- Closes a two-litre glass media bottle, and any other GL45 neck, without leaking when the bottle lies down.
- Neck thread: major 44.3 to 45.0 mm, minor 41.6 to 42.3, pitch 4, from 5 to 18 mm below the rim (datum).
- Mouth: bore 30 ±0.2 mm, rounded into the rim at 2 mm radius; rim flat from 34 to 36.5 mm across.
- A soft pouring ring outside the rim stands 0.7 mm above it, 41 mm across. It must not be touched.
- The neck is clear for 22 mm below the rim, then widens to a 48 mm collar at 26 mm.
- Tightened by wet hands to 3.4 N m at worst, and opened by hand.
- In steam at 121 °C it sits loosened, still held, and must let gas out.
- Touches the medium: as few materials as possible. Low cost matters.
- Yearly need: 50,000.

One wetted material and a low price rule out a separate liner, so the seal is moulded in, and polypropylene bears the steam.

A thin plug lip, 30.5 mm across at its sealing band, has 0.3 to 0.7 mm of interference over the bore's tolerance. Its 20° lead-in finds the rounded mouth. A rib 35 mm across stops the cap on the flat of the rim and holds the ceiling 1.2 mm above it, 0.5 mm clear of the pouring ring. At 3.4 N m and a friction of 0.25 it carries about 325 N, or 6 MPa.

Half a turn lifts the cap 2 mm and frees the lip even when hot; gas then leaves along the thread.

The skirt reaches 22.3 mm below the rim, just into the widening, but its mouth is 47 mm across where the neck is still under 43 mm, so it stays clear of the glass and ends short of the collar. Forty flutes, 0.8 mm deep, give wet fingers a hold above a plain band. The thread is moulded on an unscrewing core, and eight notches in the mouth keep the cap from turning with it.

CAD program (CadQuery, mm):

```python
"""Cap, mouth down: z = 0 is its mouth, and the bottle's rim lies at z = 22.3.

HEIGHT, THREAD_TOP, RING_Z and CAP_Z count from the bottle's foot.
"""

from math import radians, tan
import cadquery as cq

THREAD_D = 45
PITCH = 4
TURNS = 3  # from the seat until the cap is free
HEIGHT = 260
BORE_R = 15
THREAD_TOP = HEIGHT - 5
LIP_R = 19
RING_H = 4
RING_RISE = 0.7
RING_GAP = 0.5
RING_Z = HEIGHT + RING_RISE - RING_H
CAP_H, CAP_TOP_R, BAND_R, BAND_H, DRAFT = 26, 25.4, 26.8, 6, 1
FLUTES, FLUTE_R, FLUTE_DEPTH = 40, 1.75, 0.8
CAP_WALL, MOUTH_R = 2.5, 23
PLUG_L, PLUG_WALL, SEAL_DROP = 3.5, 0.6, 3  # GL45 sealing lip; a quarter turn frees it, half a turn when hot
SQUEEZE, LEAD_IN, PLUG_DRAFT, ROOT_ROUND = 0.25, 20, 0.5, 0.4  # the lip tapers on both faces and has no undercut
SEAT_R, SEAT_W, SEAT_ROOT = 17.5, 0.5, 1.4  # rib that stops the cap on the glass rim and seals there
NOTCHES, NOTCH_W, NOTCH_R, NOTCH_H = 8, 8, 24.3, 2.5  # they hold the cap while its core unscrews
CEILING = CAP_H - CAP_WALL
CAP_Z = RING_Z + RING_H + RING_GAP - CEILING
CAP_THREAD_Z = THREAD_TOP - TURNS * PITCH - CAP_Z


def slope(angle):
    return tan(radians(angle))


CAP_INSIDE = [(MOUTH_R, 0.5), (THREAD_D / 2, CAP_THREAD_Z), (THREAD_D / 2, CEILING, 1), (0, CEILING)]


def half_section(points):
    corners = [p[:2] for p in points]
    section = cq.Sketch().polygon(corners + corners[:1])
    for r, z, radius in (p for p in points if len(p) == 3):
        section = section.reset().vertices(cq.selectors.NearestToPointSelector((r, z, 0))).fillet(radius)
    return section.reset()


def turned(points):
    return cq.Workplane("XZ").placeSketch(half_section(points)).revolve(360, (0, 0, 0), (0, 1, 0))


def ring_of(tool, radius, count):
    return cq.Workplane("XY").polarArray(radius, 0, 360, count).eachpoint(lambda loc: tool.val().moved(loc))


grip_r = CAP_TOP_R + (CAP_H - BAND_H) * slope(DRAFT)
seal_r, tip_z, seat_z = BORE_R + SQUEEZE, CEILING - PLUG_L, HEIGHT - CAP_Z

# a grip flute, which runs down to the band
flute = (
    cq.Workplane("XY")
    .circle(FLUTE_R)
    .extrude(CAP_H)
    .faces("<Z")
    .edges()
    .fillet(0.5)
    .rotate((0, 0, 0), (0, 1, 0), -DRAFT)
    .translate((0, 0, BAND_H + 0.2))
)
notch = (
    cq.Workplane("XY")
    .placeSketch(cq.Sketch().rect(3, NOTCH_W).vertices().fillet(0.8).reset())
    .extrude(NOTCH_H, taper=2 * DRAFT)
    .faces(">Z")
    .edges()
    .fillet(0.5)
)

cap = turned([
    (0, CAP_H), (CAP_TOP_R, CAP_H, 1), (grip_r, BAND_H, 0.3),  # top and grip
    (BAND_R - BAND_H * slope(DRAFT), BAND_H, 0.5), (BAND_R, 0),  # band
    (MOUTH_R + 0.5, 0), *CAP_INSIDE,
])
# sealing lip: the band above its lead-in presses on the bore, and the mouth flares clear of its shank
lip = turned([
    (seal_r - PLUG_WALL - PLUG_L * slope(PLUG_DRAFT), CEILING), (seal_r - PLUG_WALL, tip_z),
    (seal_r - (PLUG_L - SEAL_DROP) * slope(LEAD_IN), tip_z),
    (seal_r, CEILING - SEAL_DROP), (seal_r + SEAL_DROP * slope(PLUG_DRAFT), CEILING),
])
# seat rib
seat = turned([
    (SEAT_R - SEAT_ROOT / 2, CEILING), (SEAT_R - SEAT_W / 2, seat_z),
    (SEAT_R + SEAT_W / 2, seat_z), (SEAT_R + SEAT_ROOT / 2, CEILING),
])
cap = (
    cap.union(lip)
    .union(seat)
    .edges("%CIRCLE")
    .filter(lambda e: abs(e.Center().z - CEILING) < 0.01 and e.radius() < LIP_R)
    .fillet(ROOT_ROUND)
)
cap = cap.cut(ring_of(flute, grip_r + FLUTE_R - FLUTE_DEPTH, FLUTES))
cap = cap.cut(ring_of(notch, NOTCH_R - 1.5, NOTCHES))

result = cap
```
